This gear passes motion to the speed governor of a clockwork toy. Heights z are along its own axis.

It is driven by a nylon wheel of 24 teeth, module 0.4, 6.4 mm away, at z −4.55 to −3.45. It drives a nylon pinion of 8 teeth, module 0.35, 4.9 mm away, at z −2.95 to −1.55, which must turn 2.5 times as fast. Torque stays under 1.6 N mm.

Walls stand at z −4.8 (1.3 thick) and −0.2 (1.1 thick), with 1.3 holes. A link slides across the first hole, 0.2 outside its wall; behind the second hole is an empty room. The governor's parts sweep across from z −1.55 upward. Another pinion, of 2.12 tip radius, turns 5.94 mm away and has teeth up to z −3.2. It and the governor's parts can float 0.15 either way, and so may this gear. We build 300,000 toys a year with one in each.

The speeds and centres give 8 teeth of module 0.4 on the driven side, and 20 of module 0.35 on the driving side. Both sets and the shaft are one acetal moulding: acetal suits the nylon neighbours, and nothing has to be pressed or timed. Wheel and pinion lie in the same mould half, so they run true to each other.

The 20-tooth wheel is 0.8 wide, at z −2.7 to −1.9. That puts it 0.5 from the neighbouring pinion's teeth, more than the 0.3 by which the two can float together, and 0.35 under the governor. This gear and the governor can also float 0.3 together: a wheel 0.9 wide would leave only 0.25, which is 0.05 too small, and they could rub.

Shoulders of 2.0 leave 0.15 of play at each wall. Journals of 1.2 run right through the 1.3 holes. The end at z 1.1 stands free in the empty room and takes the gate; the other can float to within 0.05 of the link, so it must carry no scar.

The model, in build123d:

```python
"""Third gear."""

import math
from build123d import *

END_PLAY = 0.15  # at each end of a shaft
LEAD_IN, MOUTH = 0.25, 0.2  # on pins and hubs, and on bearings and journals
MODULE, FINE_MODULE, SHIFT, BACKLASH = 0.4, 0.35, 0.35, 0.1  # the fine teeth drive the governor's pinion
WHEEL_TIP, PINION_TIP, TIP_ROOM = 0.75, 1.3, 0.3  # in modules; the contact ratio stays over 1.1 with all play taken up
THIRD_TEETH = 20
PINION_TEETH = 8
JOURNAL_D = 1.2
JOURNAL_LENGTH = 1.45
SHOULDER_D = 2.0
MIDDLE_WIDTH = 1.1
THIRD_WIDTH = 0.8  # leaves 0.35 under the governor, more than the 0.3 by which the two can float together
CASE_HALF = 6.1
BEARING_WALL = 1.3
SPRING_JOINT = 0.9
PARTITION = 1.1
FLOOR = BEARING_WALL - CASE_HALF
CEILING = SPRING_JOINT - PARTITION
TEETH_IN, LAYER_GAP = 0.1, 0.25  # teeth end short of the shoulders, and wheels that overlap stand apart
PASS_GAP = 0.5  # teeth that pass each other out of mesh stand further apart than both shafts can float
LOW_PLANE = FLOOR + END_PLAY + TEETH_IN
HUB_PLANE = LOW_PLANE + MIDDLE_WIDTH + LAYER_GAP  # where the teeth of the pinion 5.94 away end
MID_PLANE = HUB_PLANE + PASS_GAP  # underside of the 20-tooth wheel
UP = (Align.CENTER, Align.CENTER, Align.MIN)


def polar(r, degrees):
    return Vector(r * math.cos(math.radians(degrees)), r * math.sin(math.radians(degrees)))


def peg(d, length, lead_in=LEAD_IN, nose=None):
    """A pin on z = 0 with a lead-in at its tip, which may be drawn out to a long nose."""
    with BuildPart() as pin:
        with BuildSketch(Plane.XZ):
            Polygon((0, 0), (d / 2, 0), (d / 2, length - (nose or lead_in)), (d / 2 - lead_in, length), (0, length), align=None)
        revolve(axis=Axis.Z)
    return pin.part


def gear_outline(count, module=MODULE):
    """Involute teeth at 20 degrees with round roots. Pinions are shifted out and wheels in; the backlash comes off the wheels."""
    pinion, pressure, step = count == PINION_TEETH, math.radians(20), 360 / count
    shift, high, deep = (SHIFT, PINION_TIP, WHEEL_TIP) if pinion else (-SHIFT, WHEEL_TIP, PINION_TIP)
    pitch = module * count / 2
    base, root, tip = pitch * math.cos(pressure), pitch - module * (deep + TIP_ROOM), pitch + module * high
    thickness = module * (math.pi / 2 + 2 * shift * math.tan(pressure)) - (0 if pinion else BACKLASH)

    def half(r):
        roll = math.acos(min(base / r, 1))
        return math.degrees(thickness / (2 * pitch) + math.tan(pressure) - pressure - math.tan(roll) + roll)

    foot = root + 0.9 * base * math.radians(step / 2 - half(base))  # where the root's round meets the flank
    low = max(base, foot) if base > foot + 0.05 else foot
    with BuildSketch() as gear:
        with BuildLine():
            for at in (step * i for i in range(count)):
                for way in (1, -1):
                    ThreePointArc(*[polar(r, at + way * half(r)) for r in (low, (low + tip) / 2, tip)])
                    if low > foot:
                        Line(polar(foot, at + way * half(foot)), polar(low, at + way * half(low)))
                Line(polar(tip, at - half(tip)), polar(tip, at + half(tip)))
                ThreePointArc(polar(foot, at + half(foot)), polar(root, at + step / 2), polar(foot, at + step - half(foot)))
        make_face()
    return gear.sketch


def layer(outline, z_from, z_to):
    with BuildPart() as prism:
        extrude(Plane.XY.offset(z_from) * outline, amount=z_to - z_from, dir=(0, 0, 1))
    return prism.part


def spindle():
    """A moulded shaft with a shoulder and a journal at each end; the journals reach through the walls."""
    with BuildPart() as shaft:
        with Locations((0, 0, FLOOR + END_PLAY)):
            Cylinder(SHOULDER_D / 2, CEILING - FLOOR - 2 * END_PLAY, align=UP)
        with Locations((0, 0, CEILING - END_PLAY), Location((0, 0, FLOOR + END_PLAY), (180, 0, 0))):
            add(peg(JOURNAL_D, JOURNAL_LENGTH, MOUTH))
    return shaft.part


with BuildPart() as gear:
    add(spindle())
    add(layer(gear_outline(PINION_TEETH), LOW_PLANE, MID_PLANE))
    add(layer(gear_outline(THIRD_TEETH, FINE_MODULE), MID_PLANE, MID_PLANE + THIRD_WIDTH))

result = gear.part
```
